- Airtight room for the dust bag in a mains-powered emptying dock; 20 kPa suction inside.
- Datum: x from the dock's middle, y rearward, z up from the floor; mm.
- Bag: 296 × 107 × 181, y 28 to 135, z 147.5 to 328.5.
- Outer shell, inside: 333.5 wide, y −4 to 202 at z 334; 330 wide, y 10 to 200 at z 141.
- Lid: 3 mm hinge pins at y 209.2, z 338; knuckles 14 wide at x ±90. Its rib presses a 3 mm foam gasket down to z 333.2. Its two 6 × 3 magnets end at z 332.3, at (±30, 10.5). Its stiffening ribs reach down to z 329.5.
- Base towers: (±144, 85) and (±144, 171), tops at z 138.
- Motor inlet below at (78, 128), with a 68 mm rubber seal; a 65 × 4 foam disc filters it.
- Dirt pipe, 32 outside, 28 inside, at (0, 171): one length below, one above.
- Two leads of the bag switch pass through the floor at (−8, 144), in a rubber grommet for an 8 mm hole in a 1.5 mm panel.
- 60,000 a year.

Suction sets the shape. The floor, about 310 × 170 mm, sees some 1,050 N at 20 kPa. Flat walls stiff enough for that would be thick and slow to cool, so I keep 3.5 mm and fold the rear wall inward four times, each fold 8 mm wide at its top, 12 at its foot, and about 22 deep. Three ribs 12 mm deep stiffen the floor beside the motor.

It is injection moulded in flame-retardant ABS, since a mains motor sits right below. Two side cores form the hinge lugs; everything else draws straight. The sprue's stub under the floor narrows from 5 mm at the floor to 4.7 at its lower end; with its taper the other way round it would be 5.3 there, and lock in the mould.

A ledge at z 331 carries the gasket, which the lid squeezes from 3 to 2.2 mm. Ribs 6 mm high keep the bag off the floor so that air can reach the motor's grille. The grille's seven slots open about 1,000 mm², more than the 616 mm² of a 28 mm pipe bore. Sockets above and below the floor take the two pipes.

CAD program (build123d, mm):

```python
"""Bag chamber."""

import math
from build123d import *

WALL = 2
THIN = 1.8
DRAFT, STEEP, SEAT_DRAFT = 0.7, 1.2, 0.8  # usual; on short round walls; in bores that grip
CLEAR = 3.3
MAGNET_SEAT = 6.1  # glued


def both(*points):
    """The points, and their mirror images on the left."""
    return [(side * x, y) for x, y in points for side in (1, -1)]


def polar(centre, radius, angle):
    return centre[0] + radius * math.cos(math.radians(angle)), centre[1] + radius * math.sin(math.radians(angle))


DOCK_W, DOCK_FRONT, DOCK_BACK, DOCK_CORNER, DOCK_BOW, DOCK_LEAN = 340, -8, 205, 50, 8, 4.2
SHELL_TOP = 334
RIM_TOP = 337.7
LID_Z = 338
LID_EDGE = 343.5
CATCHES = both((30, 10.5))
CATCH_Z = 329
HINGE = (209.2, LID_Z)
KNUCKLE_X = 90
KNUCKLE_W = 14
SHELL_WALL = 3.2
CHAMBER_WALL = 3.5
LEDGE_Z, CHAMBER_Z, CHAMBER_INSET = 331, 138, 9
DOCK_TOWERS = both((144, 85), (144, 171))
FAN = (78, 128)
RISER = (0, 171)
PIPE_D = 32
SOCKET_L = 10
HOLDER_Y = 144
REAR_FLUTES, FLUTE_Y, FLUTE_TOP = (-92, -40, 40, 92), 178, 328.5  # with them the chamber's rear wall gives 0.4 at 20 kPa
MOTOR_FILTER_D, MOTOR_FILTER_T, BAG_REST = 64, 4, 6
ADD, CUT, KEEP = Mode.ADD, Mode.SUBTRACT, Mode.INTERSECT


def outline(points, radius=0):
    """A flat outline through the points, its corners rounded."""
    face = Face(Wire.make_polygon([(x, y, 0) for x, y in points]))
    face = face if face.normal_at().Z > 0 else Face(Wire.make_polygon([(x, y, 0) for x, y in points[::-1]]))
    return face.fillet_2d(radius, face.vertices()) if radius else face


def rect(x0, x1, y0, y1, radius=0):
    return outline([(x0, y0), (x1, y0), (x1, y1), (x0, y1)], radius)


def patch(centre, width, height, radius=0):
    return rect(centre[0] - width / 2, centre[0] + width / 2, centre[1] - height / 2, centre[1] + height / 2, radius)


def disc(centre, d):
    return Face(Wire.make_circle(d / 2, Plane((*centre, 0))))


def discs(centres, d):
    return [disc(centre, d) for centre in centres]


def prism(face, start, end, along="Z", draft=DRAFT):
    """The outline drawn from start to end; deeper than 3 it narrows on its way by the draft. Outlines lie in (x, y), (y, z) or (x, z)."""
    plane, sign = {"Z": (Plane.XY, 1), "X": (Plane.YZ, 1), "Y": (Plane.XZ, -1)}[along]
    way = Vector(0, 0, sign * (end - start))
    solid = Solid.extrude(face.moved(Pos(0, 0, sign * start)), way)
    if draft > 1 or draft and abs(end - start) > 3.001:
        sides = [f for f in solid.faces() if abs(f.normal_at().Z) < 0.5]
        solid = solid.draft(sides, Plane((0, 0, sign * start), z_dir=way), draft)
    return solid.moved(plane.location)


def pad(faces, start, end, along="Z", draft=DRAFT, mode=ADD):
    """Adds drafted bodies to the piece that is being built."""
    add([prism(face, start, end, along, draft) for face in (faces if isinstance(faces, list) else [faces])], mode=mode)


def pocket(faces, start, end, along="Z", draft=DRAFT):
    pad(faces, start, end, along, draft, CUT)


def hole(centres, d, start, end, along="Z"):
    """Straight holes."""
    pad(discs(centres, d), start, end, along, 0, CUT)


def dock_front(z):
    return DOCK_FRONT + (LID_EDGE - z) * math.tan(math.radians(DOCK_LEAN))


def narrowing(z):
    """How far the draft has drawn the sides in at that height."""
    return max(LID_Z - z, 0) * math.tan(math.radians(0.55))


def dock_plan(z, inset=0, front=None, bow=DOCK_BOW):
    """The dock from above at that height: a rounded box whose front is bowed."""
    narrow = inset + narrowing(z)
    half, back, r = DOCK_W / 2 - narrow, DOCK_BACK - narrow, DOCK_CORNER - inset
    nose = (dock_front(z) if front is None else front) + inset
    bow_r = (DOCK_W / 2 - DOCK_CORNER) ** 2 / (2 * bow) - inset
    turn = math.degrees(math.asin((half - r) / (bow_r - r)))
    corner = polar((0, nose + bow_r), bow_r - r, turn - 90)
    right = [[polar(corner, r, a) for a in (turn - 90, turn / 2 - 45, 0)], [polar((half - r, back - r), r, a) for a in (0, 45, 90)]]
    arcs = [[(-right[0][0][0], right[0][0][1]), (0, nose), right[0][0]], *right, *[[(-x, y) for x, y in arc[::-1]] for arc in right[::-1]]]
    edges = []
    for arc, following in zip(arcs, arcs[1:] + arcs[:1]):
        edges.append(Edge.make_three_point_arc(*arc))
        if math.dist(arc[2], following[0]) > 0.01:
            edges.append(Edge.make_line(arc[2], following[0]))
    return Face(Wire(edges)).moved(Pos(0, 0, z))


def dock_body(*plans):
    return Solid.make_loft([plan.outer_wire() for plan in plans], ruled=True)


def dock_slice(z0, z1, inset=0):
    return dock_body(dock_plan(z0, inset), dock_plan(z1, inset))


CHAMBER_FLOOR = CHAMBER_Z + CHAMBER_WALL
RISER_FOOT = CHAMBER_FLOOR + 1.5


def hinge_lugs():
    return [(side * KNUCKLE_X + end * (KNUCKLE_W / 2 + 2.3) - 2, side * KNUCKLE_X + end * (KNUCKLE_W / 2 + 2.3) + 2) for side in (1, -1) for end in (1, -1)]


CHAMBER_SPRUE, CHAMBER_RIB_H, SWITCH_LEAD = (-20, 100), 12, (-8, HOLDER_Y)

floor, wall = CHAMBER_FLOOR, CHAMBER_WALL
flutes = lambda r: [rect(x - r, x + r, y - 25, y + r) for x, y in CATCHES]
rear_flutes = lambda r: [rect(x - r, x + r, FLUTE_Y - r, DOCK_BACK) for x in REAR_FLUTES]
with BuildPart() as columns:  # the front wall is folded in under each catch magnet, and the rear wall four times
    pad(flutes(4 + wall), LEDGE_Z, floor, draft=-0.55)
    pad(rear_flutes(4 + wall), FLUTE_TOP, floor, draft=-0.55)
    add(dock_slice(floor, LEDGE_Z, CHAMBER_INSET + wall / 2), mode=KEEP)
with BuildPart() as chamber:
    add([dock_slice(SHELL_TOP, RIM_TOP), dock_slice(LEDGE_Z - wall, SHELL_TOP, SHELL_WALL + 0.2), dock_slice(CHAMBER_Z, LEDGE_Z - wall, CHAMBER_INSET)])
    for x0, x1 in hinge_lugs():
        pad([disc(HINGE, 7.6), rect(DOCK_BACK - 2, HINGE[0], SHELL_TOP + 0.2, RIM_TOP)], x0, x1, "X", 0)
    add([dock_slice(LEDGE_Z, RIM_TOP, SHELL_WALL + 2.2), dock_slice(floor, LEDGE_Z, CHAMBER_INSET + wall)], mode=CUT)
    add(columns.part)
    pocket(flutes(4), CATCH_Z - WALL, CHAMBER_Z, draft=-0.55)
    pocket(rear_flutes(4), FLUTE_TOP - wall, CHAMBER_Z, draft=-0.55)
    pad([rect(x - 1.1, x + 1.1, 45, 170) for x in (-110, -75, -40)], CHAMBER_Z, CHAMBER_Z - CHAMBER_RIB_H)  # they carry the floor beside the motor
    hole(CATCHES, MAGNET_SEAT, CATCH_Z, LEDGE_Z)
    pad(disc(RISER, PIPE_D + 4.4), floor, RISER_FOOT + SOCKET_L, draft=STEEP)  # sockets for the riser and the lower elbow
    pad(disc(RISER, PIPE_D + 4.4), CHAMBER_Z, floor - SOCKET_L, draft=STEEP)
    pocket(disc(RISER, PIPE_D + 0.4), RISER_FOOT + SOCKET_L, RISER_FOOT, draft=SEAT_DRAFT)
    pocket(disc(RISER, PIPE_D + 0.6), floor - SOCKET_L, floor, draft=SEAT_DRAFT)
    hole([RISER], PIPE_D - 6, floor, RISER_FOOT)
    pad(disc(CHAMBER_SPRUE, 5), CHAMBER_Z, CHAMBER_Z - CHAMBER_RIB_H)  # the sprue's stub, which narrows downward to leave the mould
    pad(disc(FAN, 72), CHAMBER_Z, CHAMBER_Z - 3)  # locates the motor's seal
    hole([FAN], 68.4, CHAMBER_Z - 3, CHAMBER_Z)
    pocket([patch((FAN[0] + 6 * k, FAN[1]), 3.6, 2 * math.sqrt(24 ** 2 - (6 * k) ** 2)) for k in range(-3, 4)], CHAMBER_Z, floor)  # grille over the motor
    pad([rect(x - 0.7, x + 0.7, 45, 135) for x in (-110, -55, 0, FAN[0] - 42, FAN[0] + 42)], floor, floor + BAG_REST)  # they keep the bag off the floor
    pad((disc(FAN, MOTOR_FILTER_D + 2 * THIN) - disc(FAN, MOTOR_FILTER_D)).face(), floor, floor + BAG_REST)  # the motor filter's ring, and its rests
    pad([patch((FAN[0] + x, FAN[1]), 1.4, 2 * math.sqrt(29 ** 2 - x ** 2)) for x in (-21, -9, 9, 21)], floor, floor + BAG_REST - MOTOR_FILTER_T)
    hole(DOCK_TOWERS, CLEAR, CHAMBER_Z, floor)
    hole([SWITCH_LEAD], 14, CHAMBER_Z + 1.5, floor)  # for a grommet of 8 in a panel of 1.5
    hole([SWITCH_LEAD], 8, CHAMBER_Z, floor)
    hole([HINGE], 2.96, -DOCK_W, DOCK_W, "X")

result = chamber.part
```
